Between a motor's signal connector and the milled aluminium face it is screwed to, a seal must keep out water to IP67 and resist oil mist. The connector has a flange 38.1 mm square with 3 mm corners, a 28.6 mm barrel that drops through a 29.5 mm hole in the face, and four M3 screws, in blind holes, on a 29.4 mm square centred on the barrel. The screws are tightened until the flange stands 1.2 mm off the face; 10,000 seals are needed a year.

Two flat faces and a known gap need no more than a flat ring of rubber. Nitrile resists the oil, and a steel-rule die cuts it from 1.5 mm sheet. Pressed to 1.2 mm, it is squeezed by a fifth.

The outline is 39.1 mm square, 0.5 mm beyond the flange on every side, so the flange's edge always rests on rubber. The centre hole is 29.5 mm, the same as the hole in the face. As cut, it clears the barrel by 0.45 mm all round, and no rubber hangs into the opening. Squeezed, the rubber swells inward by some 0.6 mm and comes to lie against the barrel, which does no harm.

That leaves 4.3 mm of sealing width under the flange at its narrowest, and as much between the centre hole and each screw hole. The screw holes are 3.4 mm, so the M3 screws pass without dragging the rubber round.

CAD program (CadQuery, mm):

```python
"""Signal gasket."""

import cadquery as cq

CLEARANCE = {2: 2.2, 2.5: 2.9, 3: 3.4, 4: 4.5, 5: 5.5, 8: 9, 10: 11}
GASKET_T = 1.5
GASKET_LIP = 0.5
SIGNAL_SHELL = dict(flange=38.1, holes=29.4, thread=31.75, length=19, barrel=28.6)  # 20-29, 1-1/4-18 UNEF
SHELL_R = 3
SHELL_M = 3
BARREL_PLAY = 0.9


def shell_gasket(flange, holes, barrel, **_):
    side = flange + 2 * GASKET_LIP
    return (
        cq.Workplane("XY")
        .box(side, side, GASKET_T, centered=(True, True, False))
        .edges("|Z")
        .fillet(SHELL_R)
        .faces(">Z")
        .workplane(origin=(0, 0, GASKET_T))
        .hole(barrel + BARREL_PLAY)
        .faces(">Z")
        .workplane(origin=(0, 0, GASKET_T))
        .rect(holes, holes, forConstruction=True)
        .vertices()
        .hole(CLEARANCE[SHELL_M])
    )


result = shell_gasket(**SIGNAL_SHELL)
```
